The swinging spout of a kitchen tap rests on this ring. It lies in a steel recess 27.3 mm across and 1.5 mm deep, whose floor begins at 25.1 mm diameter, and the spout's steel collar, 27 mm across, turns on it level with the recess's rim; a 23.4 mm journal runs through the middle. It carries up to 100 N besides the spout's own weight, mostly on one side, turns slowly by hand among splashes, and must run without grease; 50,000 are needed yearly.

Steel on steel would scrape, so the ring is acetal, which slides dry and doesn't mind water. It is injection moulded.

The thickness is 1.5 mm, the recess's depth, so the collar runs level with the rim and touches only plastic. Outside it is 27 mm, with 0.15 mm of room all round; inside it is 24 mm, 0.3 mm clear of the journal. The load bears on the ring between 25.1 and 27 mm, about 78 mm², so 100 N averages 1.3 MPa; on a tenth of the ring it would be 13 MPa, which acetal still bears.

The gate leaves a small stub, which would rub on the recess's wall and push the ring off centre. A flat cut 0.5 mm into the rim takes the gate, and leaves 0.65 mm between it and the wall.

The model, in FreeCAD:

```python
"""Thrust washer."""

import FreeCAD as App
import Part
from FreeCAD import Vector

SPOUT_D = 27
SOCKET_BORE = 24
THRUST_T = 1.5
GATE_FLAT = 0.5  # on the thrust washer's rim, it keeps the gate's vestige off the socket


def make_washer(d, hole, t):
    return Part.makeCylinder(d / 2, t).cut(Part.makeCylinder(hole / 2, t))


gate = Part.makeBox(
    2 * GATE_FLAT,
    SPOUT_D,
    4 * THRUST_T,
    Vector(SPOUT_D / 2 - GATE_FLAT, -SPOUT_D / 2, -2 * THRUST_T),
)

result = make_washer(SPOUT_D, SOCKET_BORE, THRUST_T).cut(gate)
Part.show(result)
```
